One end of a welding positioner's tilting cradle hangs on this piece, which swings 90 degrees each way with it and lets four cables of 16, 12, 7 and 7 mm pass along its axis. Take the floor of the recess in the cradle's side plate as datum: the recess is 100 mm across and 4 deep, with a 60 mm hole through the 14 mm of plate behind it, which can be reached from inside. A sealed spherical roller bearing, 80 × 140 × 40, begins 46 mm out; its inner ring's face is 92 mm across, and its outer ring floats. The piece enters from outside with the bearing already on it, through a 103 mm opening in the housing that ends 43 mm out. It carries 4.9 kN in work and 45 kN when the tilt hits its end stop. Yearly need: 150.

Because the outer ring floats, this piece must hold the inner ring both ways. I turn it from C45 and grind the bearing's seat to a press fit.

The body fills the 100 mm recess and still passes the 103 mm opening. At full width it would rub on the bearing's seal, so its last 4 mm step down to 90, inside the ring's 92 mm face. A circlip holds the other side.

The bore is 60 mm, as in the plate. Beside the shoulder that leaves an 80/60 tube: 45 kN × 20 mm over 34,400 mm³ is 26 MPa.

Eight M10 screws from inside the cradle hold it, on an 80 mm circle in the middle of the 20 mm wall. At the plate, 45 kN × 66 mm would lift the joint with 35 MPa. Screws set to 45 kN each press it with about 80, so it stays shut.

The model, in build123d:

```python
"""Trunnion."""

import math
from collections import namedtuple
from build123d import *

PITCH = {3: 0.5, 4: 0.7, 5: 0.8, 6: 1, 8: 1.25, 10: 1.5, 12: 1.75}
CORE = {3: 2.5, 4: 3.3, 5: 4.2, 6: 5, 8: 6.8, 10: 8.5, 12: 10.2}
CHIP_ROOM = 2.5  # pitches of core hole under a blind thread
PLATE_PLAY = 0.12
LEAD = 1  # lead-in chamfer
EDGE = 0.5  # broken edge
Ring = namedtuple("Ring", "bore outside width")
IDLER_BEARING = Ring(80, 140, 40)  # sealed spherical roller bearing 22216: it aligns itself by half a degree
Bolts = namedtuple("Bolts", "m length spots")


def polar(diameter, count, start=0, centre=(0, 0)):
    turns = [math.radians(start + 360 * k / count) for k in range(count)]
    return [(centre[0] + diameter / 2 * math.cos(a), centre[1] + diameter / 2 * math.sin(a)) for a in turns]


def thread_depth(bolts, grip):
    """A blind thread runs two pitches past the screw's tip."""
    return math.ceil(bolts.length - grip + 2 * PITCH[bolts.m])


TABLE_X = 8  # the table's axis, right of the base's middle
BASE_W = 700
UPRIGHT_T = 20
SPOT_FACE = 1
UPRIGHT_X = BASE_W / 2 - UPRIGHT_T  # inner faces
SEAT_X = UPRIGHT_X + SPOT_FACE
IDLER_T = 16
IDLER_LIP = 5
IDLER_FLOAT = 3
TRUNNION_D, PASSAGE_D = 100, 60
TRUNNION_BOLTS = Bolts(10, 30, polar(80, 8, 22.5))
SHOULDER_D, SHOULDER_L, TRUNNION_END = 90, 4, 7  # before and behind the bearing
CIRCLIP, CIRCLIP_GROOVE_W = Ring(76.5, 91, 2.5), 2.65  # DIN 471 80 x 2.5
CHEEK_X = 255  # inner faces, from the table's axis
CHEEK_T = 18
CHEEK_RECESS = 4
TRUNNION_X = TABLE_X + CHEEK_X + CHEEK_T - CHEEK_RECESS
BEARING_X = SEAT_X - IDLER_T + IDLER_LIP + IDLER_FLOAT
CIRCLIP_X = BEARING_X + IDLER_BEARING.width
TRUNNION_L = CIRCLIP_X + TRUNNION_END - TRUNNION_X


def chamfered(corners):
    """The points (radius, z) of a half section given as corners (diameter, z) or (diameter, z, chamfer)."""
    plain, points = [Vector(c[0] / 2, c[1]) for c in corners], []
    for k, corner in enumerate(corners):
        here, neighbours = plain[k], (plain[k - 1], plain[(k + 1) % len(plain)])
        points += [here + (n - here).normalized() * corner[2] for n in neighbours] if len(corner) > 2 else [here]
    return [(p.X, p.Y) for p in points]


def half_section(corners):
    with BuildSketch(Plane.XZ) as sketch:
        with BuildLine():
            Polyline(*chamfered(corners), close=True)
        make_face()
    return sketch.sketch


def face_at(z, way=1):
    return Plane(origin=(0, 0, z), x_dir=(1, 0, 0), z_dir=(0, 0, way))


def holes(spots, diameter, z=0, depth=None, way=1):
    """Holes from the face at z, which looks up (way 1) or down (-1); through if they have no depth."""
    with Locations(*[Pos(x, y) * face_at(z, way).location for x, y in spots]):
        Hole(diameter / 2, depth)


def core_depth(m, depth):
    return depth + math.ceil(CHIP_ROOM * PITCH[m])


def tapped(spots, m, z, depth, way=1):
    holes(spots, m, z, depth, way)
    holes(spots, CORE[m], z, core_depth(m, depth), way)


TRUNNION_SEAT = IDLER_BEARING.bore + 0.02
SHOULDER_Z = BEARING_X - TRUNNION_X
CIRCLIP_GROOVE = (CIRCLIP_X - TRUNNION_X, CIRCLIP_X - TRUNNION_X + CIRCLIP_GROOVE_W)
TRUNNION = [(PASSAGE_D, 0, LEAD), (TRUNNION_D - PLATE_PLAY, 0, EDGE), (TRUNNION_D - PLATE_PLAY, SHOULDER_Z - SHOULDER_L, EDGE), (SHOULDER_D, SHOULDER_Z - SHOULDER_L),
            (SHOULDER_D, SHOULDER_Z), (TRUNNION_SEAT, SHOULDER_Z), (TRUNNION_SEAT, CIRCLIP_GROOVE[0]), *[(CIRCLIP.bore, z) for z in CIRCLIP_GROOVE],
            (TRUNNION_SEAT, CIRCLIP_GROOVE[1]), (TRUNNION_SEAT, TRUNNION_L, LEAD), (PASSAGE_D, TRUNNION_L, 2 * LEAD)]
TRUNNION_THREAD = thread_depth(TRUNNION_BOLTS, CHEEK_T - CHEEK_RECESS)

with BuildPart() as trunnion:
    revolve(half_section(TRUNNION), Axis.Z)
    tapped(TRUNNION_BOLTS.spots, TRUNNION_BOLTS.m, 0, TRUNNION_THREAD, -1)

result = trunnion.part
```
